- Job: supports one side of a robot's nodding head; a servo holds the other side.
- Datum: the inner face of a fixed 3 mm steel leg, with a 3.4 mm hole on the nodding axis.
- Bearing: bore 6 mm, width 6 mm, inner ring 10.2 mm outside. It starts 3 mm from the leg, and only its inner ring may be touched.
- The bearing is pressed on at the bench; pin and head are then fastened to the leg from its outside.
- Worst load: about 450 N across the axis at the bearing's middle and up to 100 N along it, from a 100 N sideways push at the top of the head, 224 mm above the axis, with the two supports 50 mm apart.
- Motion: 15° each way.
- 120 a year.

The pin is a small spool. A collar 3 mm long sets the bearing's distance from the leg. At 9 mm across it is smaller than the inner ring's 10.2 mm, so it stays off the seal, and it gives the press a firm face to stand on.

The journal is 6.005 mm, a light press fit, and as long as the bearing is wide. An M3 thread runs right through, so one screw from outside the leg holds the pin and pulls the collar flat. A pin round all over would turn with the screw, though: it runs free in its bearing, and the screw's nylon locking patch drags in the thread. The collar therefore has two flats, 8 mm across, and a 2 mm thick spanner holds it in the 3 mm gap beside the leg while the screw is tightened.

The thread leaves a tube of 6 mm outside and 3 mm inside. At the step to the collar, 450 N on a 3 mm lever gives 450 × 3 / 19.9 = 68 MPa, which is low for steel. The 100 N along the axis adds only 20 MPa in the M3 screw. At the leg, the cross load tips the collar with 450 × 6 = 2,700 N mm; over the 4 mm from the axis to a flat that is 675 N, well under what the tightened screw holds, about 2,000 N. Across the axis, friction under the collar holds only about 0.15 × 2,000 = 300 N. The worst push can therefore shift the pin by up to 0.2 mm, until the screw meets the side of its 3.4 mm hole; the screw then carries 450 / 5.03 = 89 MPa in shear, which it bears easily.

A free-cutting grade suits so small a turned and tapped piece. It is zinc plated against rust. As 5 µm of zinc adds 0.01 mm to the diameter, the journal is turned to 5.995 mm and measures 6.005 mm after plating.

CAD program (CadQuery, mm):

```python
"""Idler pin."""

import cadquery as cq

SEAT_GRIP = 0.01
B626 = (6, 19, 6, 10.2)

IDLER_COLLAR = 3
COLLAR_FLATS = 8  # across the flats; a thin spanner holds the pin while its screw is tightened
CHAMFER = 0.3
SEAT_R = (B626[0] + SEAT_GRIP / 2) / 2
TOP = IDLER_COLLAR + B626[2]
IDLER = [
    (0, 0),
    (4.5 - CHAMFER, 0),
    (4.5, CHAMFER),
    (4.5, IDLER_COLLAR),
    (SEAT_R, IDLER_COLLAR),
    (SEAT_R, TOP - CHAMFER),
    (SEAT_R - CHAMFER, TOP),
    (0, TOP),
]

piece = (
    cq.Workplane("XZ")
    .polyline(IDLER)
    .close()
    .revolve(360, (0, 0, 0), (0, 1, 0))
    .faces(">Z")
    .workplane(origin=(0, 0, TOP))
    .hole(3)  # Threads stand at their major diameter
)

flats = (
    cq.Workplane("XY")
    .pushPoints([(COLLAR_FLATS / 2 + 1, 0), (-COLLAR_FLATS / 2 - 1, 0)])  # the journal is slimmer, and stays round
    .box(2, 10, 3 * IDLER_COLLAR)
)

result = piece.cut(flats)
```
